The ball cage of a small toy quadcopter turns on this one part, which passes through the core and carries it at both ends. A plastic frame is formed round its middle, gripping it from 6.5 to 12.2 mm each side of centre. Each end runs in a plain plastic bore of 2 mm; the bores start 45.6 mm from centre, and their floors are 112.6 mm apart, each a 1.2 mm flat inside a 45 degree cone. The cage turns at 160 rpm when rolling. In a 1 m fall the core loads each end with up to 15 N sideways, or one end with about 500 N along the axis. It is used indoors, runs without grease, and must not pull out of the frame. We need 100,000 a year.

Bending settles the material. With 15 N at the tip, 44 mm from the frame, a 1.8 mm rod sees 15 × 44 / 0.573 = 1,150 MPa. Stainless 420 hardened to 48 HRC, about 1,600 MPa tensile, carries that; in the soft state it would stay bent.

The diameter leaves 0.2 mm play in the bores, and the 112 mm length leaves 0.6 mm end float. Taken as pinned at both ends over 43.8 mm, the free part buckles at about 530 N, and the frame's grip raises that.

Wire is cut off and chamfered in one blow, then knurled, hardened and tumbled bright, so it runs dry in plastic. The 0.3 mm chamfers match the cones in the bores, so the whole end bears. The knurls, from 7 to 11.6 mm each side, lock it in the frame; they are drawn plain.

The part in build123d (millimetres):

```python
"""Axle. Its two knurls are drawn plain"""

from build123d import *

AXLE_D, AXLE_L, AXLE_CHAMFER = 1.8, 112, 0.3

with BuildPart() as axle:
    Cylinder(AXLE_D / 2, AXLE_L, rotation=(0, 90, 0))
    chamfer(axle.edges().filter_by(GeomType.CIRCLE), AXLE_CHAMFER)

result = axle.part
```
